A servo's second reduction gear has to turn round a fixed hood that covers the motor's pinion: 6.4 mm wide up to 1.75 and then a 3.4 post up to 3.75, all heights in mm from the gear's lower face. A 1.5 steel pin rises from the post, and a boss at 11.2 limits the gear's lift. On one parallel axis, 9.3 away, stand both its mates and two obstacles: a 16.2 mm wheel from -1.25 to -0.35, which reaches under the gear and through the hood's open side to the motor's pinion; a driving pinion of 8 teeth, module 0.4, 25°, shift 0.5, from -0.35 to 2.05; an 8.3 mm pinion from there to 7.4; and the driven wheel, 29 teeth, module 0.5, 25°, shift -0.25, from 7.4 to 11.1. Stall puts 0.077 N m on it, it runs greased at about 394 rpm, the walls leave 17.2 across, a rim inside them leaves a round space of 16.46 about the gear's axis up to 3.95, and the need is 200,000 a year.

The hood fills the place of a normal hub, so the gear becomes a bell: a 39-tooth wheel at its mouth, an 8-tooth pinion on its crown, and a stepped hollow between. The hollow clears hood and post by 0.3 mm all round. The gear rests on the post's top.

Bell walls of 1.3 mm make it 9.6 mm wide, which passes the 8.3 mm pinion beside it with 0.34 mm. Thicker walls would soon touch. Above the post the bell narrows toward the upper pinion.

The wheel is 1.7 mm thick and ends below that neighbouring pinion, which overlaps it. At 15.92 mm across it leaves about 0.6 mm to each wall, but only 0.27 mm to the rim inside them.

Acetal runs on the greased pin as it is. The 1.56 mm bore is 7.2 mm long and steadies a gear whose wheel hangs below its bearing. The mould cores the bell from the mouth and keeps both rings of teeth and the bore in the other half, so they run true to each other.

CAD program (build123d, mm):

```python
"""Second gear. A bell that covers the hood, with the wheel at its mouth and the pinion on its crown."""

from math import acos, cos, degrees, pi, radians, sin, tan
from typing import NamedTuple
from build123d import *

EDGE_R = 0.3


class Teeth(NamedTuple):
    """A ring of involute teeth. The flanks run from the tip circle down to the form circle, where a full round root joins them."""

    count: int
    module: float
    pressure_angle: float
    shift: float
    tip_d: float
    form_d: float
    face: float

    @property
    def is_pinion(self):
        return self.count < 20


BACKLASH = 0.06  # taken off the wheels' teeth
WHEEL_1 = Teeth(53, 0.3, 20, -0.45, 16.22, 15.02, 0.9)
PINION_1, WHEEL_2 = Teeth(8, 0.4, 25, 0.5, 4.3, 2.78, 2.4), Teeth(39, 0.4, 25, -0.74, 15.92, 14.52, 1.7)
PINION_2 = Teeth(8, 0.5, 25, 0.35, 5.3, 3.52, 3.9)
PINION_3 = Teeth(10, 0.65, 20, 0.35, 8.32, 6.14, 5.35)
GEAR_GAP = 0.3
FACE_GAP = 0.35
BORE_CHAMFER = 0.15
BELL_WALL = 1.3
BELL_ROOF = 1.5
CROWN_DRAFT = 7
GEAR_BORE = 1.56
BOARD_T = 0.8
BOARD_Z = 2.5
MOTOR_L = 17
DECK_T = 1.5
THRUST_H = 0.5
HOOD_D = 6.4
HOOD_POST_D = 3.4
HOOD_POST_H = 5.5
MOTOR_Z = BOARD_Z + BOARD_T + MOTOR_L
DECK_Z = MOTOR_Z + DECK_T
GEAR_1_Z = DECK_Z + THRUST_H
GEAR_2_Z = GEAR_1_Z + WHEEL_1.face + FACE_GAP
GEAR_3_Z = GEAR_1_Z + WHEEL_1.face + PINION_1.face
GEAR_2_TOP = GEAR_3_Z + PINION_3.face - FACE_GAP + PINION_2.face


def level(z):
    return Plane.XY.offset(z)


def polar(radius, angle):
    return radius * cos(angle), radius * sin(angle)


def base_radius(teeth):
    return teeth.module * teeth.count / 2 * cos(radians(teeth.pressure_angle))


def flank_slope(teeth, radius):
    """The flank's pressure angle at a radius; inside the base circle the flank is radial."""
    return acos(min(1, base_radius(teeth) / radius))


def half_tooth(teeth, radius):
    """Half the angle that a tooth spans at a radius."""
    alpha, slope, thinning = radians(teeth.pressure_angle), flank_slope(teeth, radius), 0 if teeth.is_pinion else BACKLASH
    return (pi / 2 + 2 * teeth.shift * tan(alpha) - thinning / teeth.module) / teeth.count + tan(alpha) - alpha - tan(slope) + slope


def root_radius(teeth):
    """The bottom of the round that is tangent to both flanks on the form circle."""
    form = teeth.form_d / 2
    slope, half_gap = flank_slope(teeth, form), pi / teeth.count - half_tooth(teeth, form)
    return form * (cos(slope) - sin(half_gap)) / cos(slope + half_gap)


def gear_sketch(teeth, mate_side, z=0):
    """Involute flanks and round roots. A pinion has a tooth toward its mate, which lies on +x (1) or -x (-1), and a wheel a gap."""
    pitch, form, tip = 2 * pi / teeth.count, teeth.form_d / 2, teeth.tip_d / 2
    flank = [(r, half_tooth(teeth, r)) for r in (form + (tip - form) * step for step in (0, 0.08, 0.18, 0.32, 0.5, 0.75, 1))]
    rising, falling = [polar(r, -half) for r, half in flank], [polar(r, half) for r, half in reversed(flank)]
    with BuildLine() as tooth:
        Spline(rising)
        ThreePointArc(rising[-1], (tip, 0), falling[0])
        Spline(falling)
        ThreePointArc(falling[-1], polar(root_radius(teeth), pitch / 2), polar(form, pitch - flank[0][1]))
    first = (0 if teeth.is_pinion else 0.5) + (0 if mate_side > 0 else teeth.count / 2)
    ring = [edge.rotate(Axis.Z, degrees((first + k) * pitch)) for k in range(teeth.count) for edge in tooth.edges()]
    return level(z) * Face(Wire(ring))


def half_section(points):
    """A sketch of (radius, height) points, to be revolved about z."""
    with BuildSketch(Plane.XZ) as sketch:
        with BuildLine():
            Polyline(points, close=True)
        make_face()
    return sketch.sketch


def bore_section(d, bottom, top):
    """The half section of a through bore with a chamfer at each mouth."""
    r, lead_in = d / 2, BORE_CHAMFER
    return half_section([(0, bottom), (r + lead_in, bottom), (r, bottom + lead_in), (r, top - lead_in), (r + lead_in, top), (0, top)])


def cone(d, start, end, draft, x=0, y=0):
    """A round boss or core pin, d across at height start, that narrows toward height end."""
    height = abs(end - start)
    base = Plane((x, y, start), x_dir=(1, 0, 0), z_dir=(0, 0, end - start))
    if draft == 0:
        return Solid.make_cylinder(d / 2, height, base)
    return Solid.make_cone(d / 2, d / 2 - height * tan(radians(draft)), height, base)


def edges_at(shape, z):
    return shape.edges().filter_by(lambda edge: all(abs(vertex.Z - z) < 1e-4 for vertex in edge.vertices()))


def circles_at(shape, z, *diameters):
    return edges_at(shape, z).filter_by(GeomType.CIRCLE).filter_by(lambda edge: any(abs(2 * edge.radius - d) < 0.2 for d in diameters))


height, thrust = GEAR_2_TOP - GEAR_2_Z, DECK_Z + HOOD_POST_H - GEAR_2_Z
crown = height - PINION_2.face
wide, narrow = HOOD_D + 2 * GEAR_GAP, HOOD_POST_D + 2 * GEAR_GAP
with BuildPart() as gear:
    add(cone(wide + 2 * BELL_WALL, WHEEL_2.face, thrust, 1))
    fillet(edges_at(gear, thrust), 0.6)
    add(cone(narrow + 2 * BELL_WALL, thrust, crown, CROWN_DRAFT))
    extrude(gear_sketch(WHEEL_2, -1), amount=WHEEL_2.face)
    extrude(gear_sketch(PINION_2, -1, crown), amount=PINION_2.face)
    fillet(circles_at(gear, WHEEL_2.face, wide + 2 * BELL_WALL), 0.2)
    add([cone(wide, 0, thrust - BELL_ROOF, 1), cone(narrow, thrust - BELL_ROOF, thrust, 1)], mode=Mode.SUBTRACT)
    fillet(circles_at(gear, thrust - BELL_ROOF, wide) + circles_at(gear, thrust, narrow, narrow + 2 * BELL_WALL), EDGE_R)
    revolve(bore_section(GEAR_BORE, thrust, height), Axis.Z, mode=Mode.SUBTRACT)

result = gear.part
```
